- **Purpose:** to press a divider's two legs onto their pivot and swing their points apart.
- **Datum:** pivot centre, y up.
- **Legs:** 2.8 mm thick, each with a round socket of 0.9 mm radius in its outer edge. The socket centres lie at x ±8.4, y 1.94 when shut and at x ±6.0, y 6.2 when open.
- **Force:** at least 1.5 N outward at each point before friction, 150 mm below the pivot, over the whole travel. That means 116 N across the sockets when shut and 37 N when open.
- The ends must not slide off the legs sideways.
- **Clearance:** the legs' upper ends reach x ±9.4, y 11.2 when shut, and y 14.5 near the centre when open.
- **Handle:** it stands upright on top, at the centre, and is pushed down with up to 30 N. Its tail, 2.5 × 1.5 mm with flat sides, passes through and must not spin. A 6 mm washer lies beneath.
- Oily indoor bench; 20,000 a year.

The force must last while the sockets close in by 4.7 mm, so the spring needs a long, evenly worked strip. It is an open ring of 1.2 mm C75S, curled to an inside radius of 10.6 mm. The width falls from 15 mm at the crown to 5.5 mm, following the bending moment.

The estimate is 133 N shut and 44 N open, to be confirmed by test. The highest plain bending stress, on the shut legs, is about 60° round from the crown: 133 × 16.7 / 2.10 = 1,060 MPa, which suits spring steel at 48 HRC.

Each end has a 2.9 mm slot that leaves prongs about 2 mm wide astride the leg. The slot's corners are relieved for the leg's edges.

A 3.6 mm flat at the crown keeps the handle's slot out of the bends. The slot is an ellipse, 3.5 mm along the strip and 1.7 mm across, which holds down the stress peak and stops the flat tail from spinning.

The strip is pierced and blanked along the grain, curled soft, then hardened, tempered and blackened.

The program draws the spring free, as it is curled: each half goes round 160°. The shut legs spread it to 145°, at an inside radius of 11.8 mm with the same length of strip. Curled to that shape it would press with no force at all, against the 116 N needed. The free ends stand nearly 7 mm closer together than on the shut legs.

The part in FreeCAD (millimetres):

```python
"""Bow spring, free, as it is curled. An open ring about Y, widest at the crown, where it bends most.

The origin is the ring's centre, 12.5 mm above the pivot once it sits on the shut legs; Z is up, the brief's y.
"""

import FreeCAD as App
import Part
from FreeCAD import Vector
from math import cos, radians, sin

LEG_T = 2.8  # 3 mm strip, ground on both faces
BOW_R, BOW_T, BOW_ANGLE, BOW_END_L = 10.6, 1.2, 160, 3.3  # the shut legs spread it to 11.8 and 145 degrees
BOW_W, BOW_WAIST, BOW_WAIST_AT = 15, 5.5, 130  # widths at the crown, and so many degrees round from it
BOW_FLAT = 3.6
FORK_AT, FORK_W, FORK_R = 1.3, LEG_T + 0.1, 0.3  # the slot in each end that is guided by the leg's faces
CROWN_SLOT_L, CROWN_SLOT_W = 3.5, 1.7  # an ellipse along the strip, which raises the stress least
BOW_MID = BOW_R + BOW_T / 2
BOW_TAPER = (BOW_W - BOW_WAIST) / 2 / (BOW_MID * (1 - cos(radians(BOW_WAIST_AT))))


def on_bow(r, angle, along=0):
    """A point so many degrees round from the crown, then so far along the tangent."""
    a = radians(angle)
    return Vector(BOW_FLAT / 2 + r * sin(a) + along * cos(a), 0, r * cos(a) - along * sin(a))


def frame(angle):
    """Placement at mid-strip, so many degrees round from the crown: X along the strip, Z outwards."""
    return App.Placement(on_bow(BOW_MID, angle), App.Rotation(Vector(0, 1, 0), angle))


outer = BOW_R + BOW_T
inner_arc = Part.Arc(on_bow(BOW_R, 0), on_bow(BOW_R, BOW_ANGLE / 2), on_bow(BOW_R, BOW_ANGLE))
outer_arc = Part.Arc(on_bow(outer, BOW_ANGLE), on_bow(outer, BOW_ANGLE / 2), on_bow(outer, 0))
end_line = Part.makePolygon([
    on_bow(BOW_R, BOW_ANGLE),
    on_bow(BOW_R, BOW_ANGLE, BOW_END_L),
    on_bow(outer, BOW_ANGLE, BOW_END_L),
    on_bow(outer, BOW_ANGLE),
])
crown_line = Part.makePolygon([on_bow(outer, 0), Vector(0, 0, outer), Vector(0, 0, BOW_R), on_bow(BOW_R, 0)])
profile = Part.Wire([inner_arc.toShape()] + end_line.Edges + [outer_arc.toShape()] + crown_line.Edges)
bow = Part.Face(profile).extrude(Vector(0, BOW_W, 0)).translated(Vector(0, -BOW_W / 2, 0))

# the corners are relieved for the leg's edges
y = FORK_W / 2
relief_end = FORK_AT + 2 * FORK_R
fork_end = FORK_AT + BOW_END_L
fork_profile = Part.Wire([
    Part.makeLine(Vector(FORK_AT, -y, -BOW_T), Vector(FORK_AT, y, -BOW_T)),
    Part.Arc(
        Vector(FORK_AT, y, -BOW_T),
        Vector(FORK_AT + FORK_R, y + FORK_R, -BOW_T),
        Vector(relief_end, y, -BOW_T),
    ).toShape(),
    Part.makeLine(Vector(relief_end, y, -BOW_T), Vector(fork_end, y, -BOW_T)),
    Part.makeLine(Vector(fork_end, y, -BOW_T), Vector(fork_end, -y, -BOW_T)),
    Part.makeLine(Vector(fork_end, -y, -BOW_T), Vector(relief_end, -y, -BOW_T)),
    Part.Arc(
        Vector(relief_end, -y, -BOW_T),
        Vector(FORK_AT + FORK_R, -y - FORK_R, -BOW_T),
        Vector(FORK_AT, -y, -BOW_T),
    ).toShape(),
])
fork = Part.Face(fork_profile).extrude(Vector(0, 0, 2 * BOW_T))
fork.Placement = frame(BOW_ANGLE)
bow = bow.cut(fork)

across = 2 * BOW_MID
edge = [(z, BOW_WAIST / 2 - BOW_TAPER * z) for z in (-across, BOW_T)]
points = [Vector(-across, y, z) for z, y in edge] + [Vector(-across, -y, z) for z, y in reversed(edge)]
taper = Part.Face(Part.makePolygon(points + points[:1])).extrude(Vector(2 * across, 0, 0))
taper.Placement = frame(BOW_WAIST_AT)
bow = bow.common(taper)
bow = bow.fuse(bow.mirror(Vector(0, 0, 0), Vector(1, 0, 0))).removeSplitter()

ellipse = Part.Ellipse(Vector(0, 0, 0), CROWN_SLOT_L / 2, CROWN_SLOT_W / 2)
crown_slot = Part.Face(Part.Wire([ellipse.toShape()])).extrude(Vector(0, 0, across))
result = bow.cut(crown_slot)
Part.show(result)
```
